The hub of a small quadcopter's propeller is an open cup, and this piece closes it. It spins with the propeller, at up to 8,300 rpm.

Measured from the hub's rim and the rotor axis, in mm:

- The rim is eight-sided, 15.6 long (toward the blades) by 13.4 wide, with corners rounded to 2.4.
- Inside, the two long side walls stand 5.6 from the axis. The cup keeps its full width down to 4.2 below the rim.
- Each long side has a 1.4 hole, 2.4 below the rim. A 1.2 x 4 tapping screw comes through it, with its head seated 7.1 from the axis.
- Height above the rim: 10 at most, so that the folded craft fits its pouch.
- It must be balanced and must come off for reuse on a new propeller.
- 400,000 a year.

Balance decides the form: everything repeats after half a turn. The cap continues the hub's eight sides upward for 4.2 mm and closes in a low faceted roof, 7.3 mm above the rim in all. The wall is 1.0 mm, to keep the spinning mass down.

Two tabs hang inside the hub, 3.4 mm wide and 2.7 mm thick. They clear the hub's walls by 0.1 mm, so they also centre the cap across the blades. Along the blades the screws place it, with 0.1 mm of play each way in the hub's 1.4 mm holes. They end 3.9 mm below the rim, just above where the cup narrows. A 4 mm screw seated 7.1 mm out reaches to 3.1 mm from the axis, so it has 2.4 mm of tab to bite in, through a 0.95 mm pilot.

A window 3.4 mm wide faces each blade.

It is injection moulded in ABS. The core forms tabs and windows, and two slides form the screw holes, which lie across the draw.

CAD program (build123d, mm):

```python
"""Cap."""

import functools
import math
from build123d import *

RIB_DRAFT = 0.6
SMALL_PILOT = 0.95
HUB_END, HUB_SIDE, HUB_END_FLAT, HUB_SIDE_FLAT, HUB_CORNER = 7.8, 6.7, 3.3, 4, 2.4  # an eight-sided hub
HUB_RIM = 54.2
CAP_EAVES, CAP_TIP, CAP_WINDOW = 58.4, 61.5, 3.4
CAP_SCREW_Z = 51.8
CAP_TAB_IN, CAP_TAB_HALF, CAP_TAB_BOTTOM = 2.8, 1.7, 50.3


def slope(degrees):
    return math.tan(math.radians(degrees))


def rib_plan(xs, ys, z, more=0.0):
    with BuildSketch(Plane.XY.offset(z)) as plan:
        with Locations((sum(xs) / 2, sum(ys) / 2)):
            Rectangle(abs(xs[1] - xs[0]) + 2 * more, abs(ys[1] - ys[0]) + 2 * more)
    return plan.sketch


def rib(xs, ys, tip, root, draft=RIB_DRAFT, mode=Mode.ADD):
    """A rib or pocket that spans xs and ys at the height tip, and is wider by its draft at the height root."""
    return loft([rib_plan(xs, ys, tip), rib_plan(xs, ys, root, abs(root - tip) * slope(draft))], ruled=True, mode=mode)


def pin(start, end, d, mode=Mode.ADD):
    """A cylinder from one point to another."""
    way = Vector(end) - Vector(start)
    with Locations(Plane(start, z_dir=way).location):
        return Cylinder(d / 2, way.length, align=(Align.CENTER, Align.CENTER, Align.MIN), mode=mode)


def both_sides(shape):
    return [shape, shape.mirror(Plane.YZ)]


def hub_plan(z, inset=0.0, size=1.0):
    """The eight-sided outline of hub and cap."""
    end, side = HUB_END - inset, HUB_SIDE - inset
    end_flat, side_flat = HUB_END_FLAT - 0.4 * inset, HUB_SIDE_FLAT - 0.4 * inset
    quarter = [(end, end_flat), (side_flat, side)]
    half = [*quarter, *((-x, y) for x, y in quarter[::-1])]
    with BuildSketch(Plane.XY.offset(z)) as plan:
        Polygon(*[(size * sign * x, size * sign * y) for sign in (1, -1) for x, y in half], align=None)
        fillet(plan.vertices(), size * (HUB_CORNER - inset / 2))
    return plan.sketch


@functools.cache
def cap_body(wall=0.0):
    with BuildPart() as body:
        loft([hub_plan(HUB_RIM - wall / 2, wall + 0.05), hub_plan(CAP_EAVES - 0.65 * wall, wall + 0.12), hub_plan(CAP_TIP - 1.1 * wall, 0, 0.08)], ruled=True)
    return body.part


def cap_screw_holes(side):
    with BuildPart() as hole:
        pin((0, side * (CAP_TAB_IN - 0.5), CAP_SCREW_Z), (0, side * 12, CAP_SCREW_Z), SMALL_PILOT)
    return hole.part


@functools.cache
def make_cap():
    """A faceted cap with a window toward each blade; its two tabs are screwed inside the hub. The rotor axis is z, the blades lie along x, and the hub's rim is at z = 54.2."""
    grown = (HUB_RIM - CAP_TAB_BOTTOM) * slope(RIB_DRAFT)
    with BuildPart() as tabs:
        for side in (1, -1):
            rib((-CAP_TAB_HALF, CAP_TAB_HALF), (side * CAP_TAB_IN, side * (HUB_SIDE - 1.2)), CAP_TAB_BOTTOM, HUB_RIM)
            half, inner = CAP_TAB_HALF + grown, CAP_TAB_IN - grown
            rib((-half, half), (side * inner, side * (HUB_SIDE - 0.6)), HUB_RIM, CAP_TIP)
    with BuildPart() as cap:
        add(cap_body())
        add(cap_body(1.0) - tabs.part, mode=Mode.SUBTRACT)
        add(split(tabs.part, Plane.XY.offset(HUB_RIM), Keep.BOTTOM, mode=Mode.PRIVATE))
        add([*cap_windows(), cap_screw_holes(1), cap_screw_holes(-1)], mode=Mode.SUBTRACT)
    return cap.part


def cap_windows():
    with BuildPart() as window:
        rib((HUB_END - 1.5, HUB_END + 2), (-CAP_WINDOW / 2, CAP_WINDOW / 2), CAP_TIP, HUB_RIM - 1)
    return both_sides(window.part)


result = make_cap()
```
